This fitting joins a drone's landing leg to the underside of its floor, a 3 mm phenolic plate that is too weak to take a landing by itself.

Datum: where the leg's axis meets the plate's underside; x outward, y along the craft, z up, in mm. The leg is a 16 mm tube that leans 15.5°, its foot outward. It ends 7.3 short of the datum along its axis and must be removable. A 2 mm sensor lead comes up its middle and through the plate.

The plate has 4.5 holes at (8, ±40). Above it, from 35 outward, stands an aluminium arm socket on two 6 mm walls, with M3 threads in them reached through the plate at (39, ±17).

The ground pushes up with 175 N at a point 98 outward and 364 below, or the same at a skid's end, 153 fore or aft of there. A knock of 60 N runs along y at ground level. We need 120 a year.

The ground's push acts 98 mm outside the joint and tips the fitting with 17 N m. If only the plate held it, the plate would bend. So two prongs, 10 mm wide and up to 20 mm deep, reach outward under the aluminium socket and bear on it through the plate. An M3 screw goes up through each, with its head sunk to 8 mm below the plate.

Fore and aft, a landing on one skid end makes 27 N m. The two M4 screws are 80 mm apart and share it as about 335 N each; they go down into a flange 92 mm long.

The leg enters a 22 mm boss bored 16.15, with 29 mm of seat. A 1.5 mm slit and two M3 pinch screws grip it, so it comes out again. An 8 mm hole passes the lead.

It is milled from 6061: boss, prongs and bore first, then the slanted seat on an angle plate. Inner corners are blended by 5.5 mm.

CAD program (FreeCAD, mm):

```python
"""Leg socket. Hidden under the hull. The origin is the datum, but z runs up the leg's axis, 15.5° from plumb, so the seat under the plate is slanted here."""

import math
import FreeCAD as App
import Part
from FreeCAD import Vector

SIDE = 154
LOWER_Z = 364
SOCKET_SCREWS = [(u, v) for u in (-27.5, -7) for v in (-17, 17)]
CLAMP_PLAY = 0.15  # of a tube in its clamp, before the screws close it
SLIT_W = 1.5
TRACK, SPLAY = 370, 15.5
LEG_D = 16
LEG_FOOT = 10
LEG_L = 348
FOOT_D = 24
EAR_X = 6
LEG_SOCKET, LEG_BOSS_D, LEG_BOSS_L, LEG_BORE = (12, 92, 8), 22, 36, LEG_D + CLAMP_PLAY
LEG_FLANGE_X, LEG_BLEND = 7, 5.5
PRONG_W, PRONG_DEPTH, PRONG_KNEE, PRONG_REACH = 10, 20, 32, 53  # two prongs carry a landing past the plate, into the arm socket
PRONG_SEAT = (6.5, 8)  # spot face for a prong's screw, and its depth under the plate
COMPASS_WAY = 8
LEG_SCREWS = [(8, y) for y in (-40, 40)]
LEG_PINCH_Y, LEG_PINCH_Z, LEG_SAW_D, LEG_SAW_AT = 14.5, (-31.5, -24), 32, (23, -18)
CLEAR = {2.5: 2.9, 3: 3.4, 4: 4.5, 5: 5.5}
SKID_Z = FOOT_D / 2
LEG_TOP = (LOWER_Z - SKID_Z) / math.cos(math.radians(SPLAY))
LEG_TOP_X = TRACK / 2 - LEG_TOP * math.sin(math.radians(SPLAY))
PRONG_SCREWS = [(SIDE + u - LEG_TOP_X, v) for u, v in SOCKET_SCREWS[:2]]  # the leg sockets share these with the arm sockets above them
LEG_STOP = LEG_FOOT + LEG_L - LEG_TOP


def prism(outline, corners, z, height):
    """Extrude a closed outline and blend its inner corners. A point (x, y, mx, my) is reached by an arc through (mx, my)."""
    edges = []
    start = Vector(outline[-1][0], outline[-1][1], z)
    for x, y, *mid in outline:
        end = Vector(x, y, z)
        if mid:
            edges.append(Part.Arc(start, Vector(mid[0], mid[1], z), end).toShape())
        else:
            edges.append(Part.LineSegment(start, end).toShape())
        start = end
    solid = Part.Face(Part.Wire(edges)).extrude(Vector(0, 0, height))
    middles = [Vector(x, y, z + height / 2) for x, y in corners]
    blends = [e for e in solid.Edges if any(e.CenterOfMass.distanceToPoint(m) < 0.01 for m in middles)]
    return solid.makeFillet(LEG_BLEND, blends)


# Boss with its clamp ears
boss_r = LEG_BOSS_D / 2
ear_top = LEG_PINCH_Y + 4.5
ear_root = math.sqrt(boss_r**2 - EAR_X**2)
boss = prism(
    [(EAR_X, ear_top), (-EAR_X, ear_top), (-EAR_X, ear_root), (EAR_X, ear_root, 0, -boss_r)],
    [(-EAR_X, ear_root), (EAR_X, ear_root)],
    -LEG_BOSS_L,
    LEG_BOSS_L - PRONG_DEPTH,
)

# The two prongs, from the outer side of one to the outer side of the other
prong_y = PRONG_SCREWS[1][1]
prong_r = PRONG_W / 2
prong_end = PRONG_REACH - prong_r
angle = math.atan2(prong_y, PRONG_KNEE)
sin_a, cos_a = math.sin(angle), math.cos(angle)


def prong_side(x):
    """The y of a prong's outer side, between the boss and the knee."""
    return (prong_r + x * sin_a) / cos_a


inner_y, outer_y = prong_y - prong_r, prong_y + prong_r
inner_knee = (inner_y * cos_a + prong_r) / sin_a
crotch = prong_r / sin_a
knee_x, knee_y = PRONG_KNEE - prong_r * sin_a, prong_y + prong_r * cos_a
knee_mid_x = PRONG_KNEE - prong_r * math.sin(angle / 2)
knee_mid_y = prong_y + prong_r * math.cos(angle / 2)
prongs = [
    (knee_x, -knee_y),
    (PRONG_KNEE, -outer_y, knee_mid_x, -knee_mid_y),
    (prong_end, -outer_y),
    (prong_end, -inner_y, PRONG_REACH, -prong_y),
    (inner_knee, -inner_y),
    (crotch, 0),
    (inner_knee, inner_y),
    (prong_end, inner_y),
    (prong_end, outer_y, PRONG_REACH, prong_y),
    (PRONG_KNEE, outer_y),
    (knee_x, knee_y, knee_mid_x, knee_mid_y),
]
prong_corners = [(inner_knee, -inner_y), (crotch, 0), (inner_knee, inner_y)]

root_angle = angle + math.asin(prong_r / boss_r)
prong_root = (boss_r * math.cos(root_angle), -boss_r * math.sin(root_angle))
fork = prism(
    [(EAR_X, ear_top), (-EAR_X, ear_top), (-EAR_X, ear_root), (*prong_root, -boss_r, 0)]
    + prongs
    + [(EAR_X, prong_side(EAR_X))],
    [(-EAR_X, ear_root), prong_root, (EAR_X, prong_side(EAR_X))] + prong_corners,
    -PRONG_DEPTH,
    PRONG_DEPTH - LEG_SOCKET[2],
)

# Flange under the plate
x0, x1 = LEG_FLANGE_X - LEG_SOCKET[0] / 2, LEG_FLANGE_X + LEG_SOCKET[0] / 2
y1 = LEG_SOCKET[1] / 2
r = 3
m = r * (1 - math.sqrt(0.5))
flange_root = -math.sqrt(boss_r**2 - x0**2)
flange = prism(
    [
        (x0, ear_top),
        (-EAR_X, ear_top),
        (-EAR_X, ear_root),
        (x0, flange_root, -boss_r, 0),
        (x0, r - y1),
        (x0 + r, -y1, x0 + m, m - y1),
        (x1 - r, -y1),
        (x1, r - y1, x1 - m, m - y1),
        (x1, -prong_side(x1)),
    ]
    + prongs
    + [
        (x1, prong_side(x1)),
        (x1, y1 - r),
        (x1 - r, y1, x1 - m, y1 - m),
        (x0 + r, y1),
        (x0, y1 - r, x0 + m, y1 - m),
    ],
    [(x0, ear_top), (-EAR_X, ear_root), (x0, flange_root), (x1, -prong_side(x1)), (x1, prong_side(x1))] + prong_corners,
    -LEG_SOCKET[2],
    2 * LEG_SOCKET[2],
)
socket = boss.multiFuse([fork, flange]).removeSplitter()

# Slanted seat
seat = App.Rotation(Vector(0, 1, 0), SPLAY)
down = seat.multVec(Vector(0, 0, -1))
below = Part.makeBox(200, 200, 100, Vector(-100, -100, -100))
below.Placement = App.Placement(Vector(0, 0, 0), seat).multiply(below.Placement)
socket = socket.common(below)

# Bore for the leg, and the compass way above it
bore = Part.Face(Part.makePolygon([
    Vector(0, 0, -LEG_BOSS_L),
    Vector((LEG_BORE + 1) / 2, 0, -LEG_BOSS_L),
    Vector(LEG_BORE / 2, 0, 0.5 - LEG_BOSS_L),
    Vector(LEG_BORE / 2, 0, LEG_STOP),
    Vector(0, 0, LEG_STOP),
    Vector(0, 0, -LEG_BOSS_L),
])).revolve(Vector(0, 0, 0), Vector(0, 0, 1), 360)
socket = socket.cut(bore)
socket = socket.cut(Part.makeCylinder(COMPASS_WAY / 2, 100, Vector(0, 0, -50)))

# Saw slit
saw_y, saw_z = LEG_SAW_AT
saw_r = LEG_SAW_D / 2
a = Vector(-SLIT_W / 2, saw_y - saw_r, saw_z - LEG_BOSS_L)
b = Vector(-SLIT_W / 2, saw_y - saw_r, saw_z)
c = Vector(-SLIT_W / 2, saw_y + saw_r, saw_z)
d = Vector(-SLIT_W / 2, saw_y + saw_r, saw_z - LEG_BOSS_L)
slit = Part.Wire([
    Part.LineSegment(a, b).toShape(),
    Part.Arc(b, Vector(-SLIT_W / 2, saw_y, saw_z + saw_r), c).toShape(),
    Part.LineSegment(c, d).toShape(),
    Part.LineSegment(d, a).toShape(),
])
socket = socket.cut(Part.Face(slit).extrude(Vector(SLIT_W, 0, 0)))

# Pinch screws
for z in LEG_PINCH_Z:
    socket = socket.cut(Part.makeCylinder(1.5, LEG_BOSS_D, Vector(-LEG_BOSS_D / 2, LEG_PINCH_Y, z), Vector(1, 0, 0)))
    socket = socket.cut(Part.makeCylinder(CLEAR[3] / 2, LEG_BOSS_D, Vector(0, LEG_PINCH_Y, z), Vector(-1, 0, 0)))

# Screws into the seat
for x, y in LEG_SCREWS:
    socket = socket.cut(Part.makeCylinder(2, 2 * LEG_SOCKET[2], seat.multVec(Vector(x, y, 0)), down))
for x, y in PRONG_SCREWS:
    top = seat.multVec(Vector(x, y, PRONG_DEPTH / 2 - PRONG_SEAT[1]))
    socket = socket.cut(Part.makeCylinder(CLEAR[3] / 2, PRONG_DEPTH, top, down))
    spot = seat.multVec(Vector(x, y, -PRONG_SEAT[1]))
    socket = socket.cut(Part.makeCylinder(PRONG_SEAT[0] / 2, PRONG_DEPTH, spot, down))

result = socket.removeSplitter()
Part.show(result)
```
